Design the piece that draws a spring latch's bolt back when either door handle is turned. Origin: the spindle axis in the middle of the door; x runs away from the door's edge.

- Two hubs, one per side, have 12.3 mm journals. Their horns lie 1.1 to 4.2 mm from the mid-plane. Horn tips, 0.7 mm in radius, are centred 11.2 mm from the axis, 8° toward the edge from vertical at rest, above and below.
- Either hub turns 60°, either way; the bolt must move at least 12.7 mm.
- Bolt: 3 mm cross pin at x = -55, in a pocket 8.4 mm wide and 8.8 mm high, which runs from x = -58.4 to the bolt's tail at x = -42.5. The tail stops at x = -28.3, after 14.2 mm.
- Guides: a slot 2.25 x 21.45 mm at x = -28.3 to -26.3, and 4 mm rivets at x = -14.2, ±4.2 mm high.
- 7 mm posts stand at x = ±19. Case faces are 8.6 mm apart.
- Load with the bolt jammed and the outside handle pressed hard: 175 N from one horn. Greased; 200,000 cycles; 50,000 a year.

A flat fork with raised lugs presses well in one direction, so it is sintered steel, hardened against the horns' rubbing. The plate is 2 mm thick for the 2.25 mm slot. The legs, 12.5 mm apart, straddle the journals, the rivets and one post. The fork's slot starts at x = -36.7, which leaves 14.2 mm of travel before it meets that post.

Lugs reach 4.15 mm from the mid-plane on both sides, one side for each hub, above and below for either way of turning. A square lug would move only 10.4 mm in 60°. A face slanted by 35° gives 13.3 mm, because the horn slides down it as it turns. The slant also pushes the leg inward, where it rests on the journal after 0.1 mm.

Each leg is 4.05 x 2 mm. The push acts 2.4 mm off its middle: 175 / 8.1 + 175 x 2.4 / 5.5 = 98 MPa. It also acts 2.6 mm to one side of the plate's mid-plane, which adds 175 x 2.6 / 2.7 = 169 MPa. The stem, 8.6 mm high, takes the cross pin in a 3.1 mm hole.

The part in OpenSCAD (millimetres):

```openscad
// Slider.

$fn = 96;

POST_X = 19;
POST_D = 7;
CHEEK_Y = 4.3;
PIN_D = 3;
LATCH_TAIL = -42.5;
LATCH_PIN_X = -55;
SEAT_X = -28.3;
SLIDER_T = 2;
STEM_Z = 4.3;
FORK_Z = 10.3;
LUG_Z = 11.2;
HUB_D = 12.3;
CAM_R = 11.2;
HORN_R = 0.7;
HORN_REST = 8;
LUG_SLANT = 35;
FORK_GAP = HUB_D / 2 + 0.1;
STEM_END = LATCH_PIN_X - 3.2;
LATCH_STROKE = SEAT_X - LATCH_TAIL;
FILLET_R = 1;

// The point at height z on the slant along which a horn and its lug meet at rest.
contact_x = -CAM_R * sin(HORN_REST) + HORN_R * cos(LUG_SLANT);
contact_z = CAM_R * cos(HORN_REST) - HORN_R * sin(LUG_SLANT);
function lug_face(z) = [contact_x + (z - contact_z) * tan(LUG_SLANT), z];

// The points of a fillet about centre c, from angle a to angle b.
function fillet(c, a, b, n = $fn / 4) =
    [for (i = [0 : n]) let (t = a + (b - a) * i / n) c + FILLET_R * [cos(t), sin(t)]];

end = lug_face(LUG_Z)[0] + 2;
fork_x = LATCH_TAIL + 0.3;
gap_x = -POST_X - POST_D / 2 - LATCH_STROKE;

upper = concat(
    fillet([gap_x + FILLET_R, FORK_GAP - FILLET_R], 180, 90),
    [[end, FORK_GAP], [end, FORK_Z]],
    fillet([fork_x + FILLET_R, FORK_Z - FILLET_R], 90, 180),
    fillet([fork_x - FILLET_R, STEM_Z + FILLET_R], 0, -90),
    fillet([STEM_END + FILLET_R, STEM_Z - FILLET_R], 90, 180)
);
lower = [for (i = [len(upper) - 1 : -1 : 0]) [upper[i][0], -upper[i][1]]];

module fork() {
    rotate([90, 0, 0])
        linear_extrude(SLIDER_T, center = true)
            polygon(concat(upper, lower));
}

module pin_hole() {
    translate([LATCH_PIN_X, 0, 0])
        rotate([90, 0, 0])
            cylinder(d = PIN_D + 0.1, h = 2 * SLIDER_T, center = true);
}

// lugs, which stand out on both sides: one side for each hub
module lug() {
    rotate([90, 0, 0])
        linear_extrude(2 * (CHEEK_Y - 0.15), center = true)
            polygon([lug_face(FORK_GAP), [end, FORK_GAP], [end, LUG_Z], lug_face(LUG_Z)]);
}

union() {
    difference() {
        fork();
        pin_hole();
    }
    lug();
    mirror([0, 0, 1]) lug();
}
```
